Behind the heated chamber of a laboratory oven the cabinet is open, so that the chamber can slide in. This cover closes it, keeps fingers from hot and live parts, and comes off when a back heater needs work. 300 a year.

The cabinet's rear is 750 mm wide and 762 mm high, with a flat flange 20 mm wide all round. The flanges belong to a folded and welded housing, so their holes scatter by some tenths of a millimetre. They take 4.2 mm tapping screws with 8 mm heads. From the middle of the rear, in mm: x 0 and ±320 at z ±370; x ±364 at z 0 and ±280.

Two folded ribs, 600 × 50 mm and 18 mm high, will be welded level across the inner face at z ±270. They hold a 2.8 kg lagging blanket against the chamber. Apart from that the cover sees only hands. A control column adjoins one upright edge. Near that edge, at x 342 and z 150, an M5 earthing stud will be welded to the inner face for a wire from the cabinet, because live parts lie behind the cover.

This is a guard with hardly any load, and the cabinet already offers a flat seat on all four sides. A plain flat sheet is enough. The two ribs stiffen it near the top and bottom, and the screwed flanges hold its edges. The 490 mm between the ribs stay plain: a hand that pushes there with 100 N bends the sheet in by about 5 mm. The lagging lies 18 mm behind it, but only 7 mm where it bulges over two pipes, and the back heaters' live leads lie on the lagging, about 10 mm from the sheet. The push reaches none of them. So I fold nothing.

I use 1.21 mm DC01, laser-cut to the cabinet's outline of 750 × 762 mm with 2 mm corners, and powder-coated once the ribs and the earthing stud are welded on. The stud is masked and stays bare, because screws through painted sheets are no sure earth. The sheet weighs 0.75 × 0.762 × 1.21 × 7.85 = 5.4 kg and the two ribs add about 0.9 kg. That makes 6.3 kg, which one person can hold in place while driving the screws.

The twelve holes are 5.5 mm for 4.2 mm screws. That lets each flange hole stray by 0.65 mm, and the 8 mm heads still cover the hole. There are no air slots: hot surfaces lie behind this sheet, and the lagging works best in still air.

The model, in CadQuery:

```python
"""Rear cover, lying flat: the cabinet's z runs along y here."""

import cadquery as cq

T_COVER = 1.21
COVER_HOLE = 5.5
HALF_W = 375
HALF_H = 381
SEAM_X, SEAM_Z = HALF_W - 11, HALF_H - 11  # screw lines on the flanges
REAR_SCREW_X, REAR_SCREW_Z = (-320, 0, 320), (-280, 0, 280)

REAR_SCREWS = [(x, z) for z in (-SEAM_Z, SEAM_Z) for x in REAR_SCREW_X] + [(x, z) for x in (-SEAM_X, SEAM_X) for z in REAR_SCREW_Z]

cover = (
    cq.Workplane("XY")
    .rect(2 * HALF_W, 2 * HALF_H)
    .extrude(T_COVER)
    .edges("|Z")
    .fillet(2)
    .faces(">Z")
    .workplane(origin=(0, 0, T_COVER))
    .pushPoints(REAR_SCREWS)
    .hole(COVER_HOLE)
)

result = cover
```
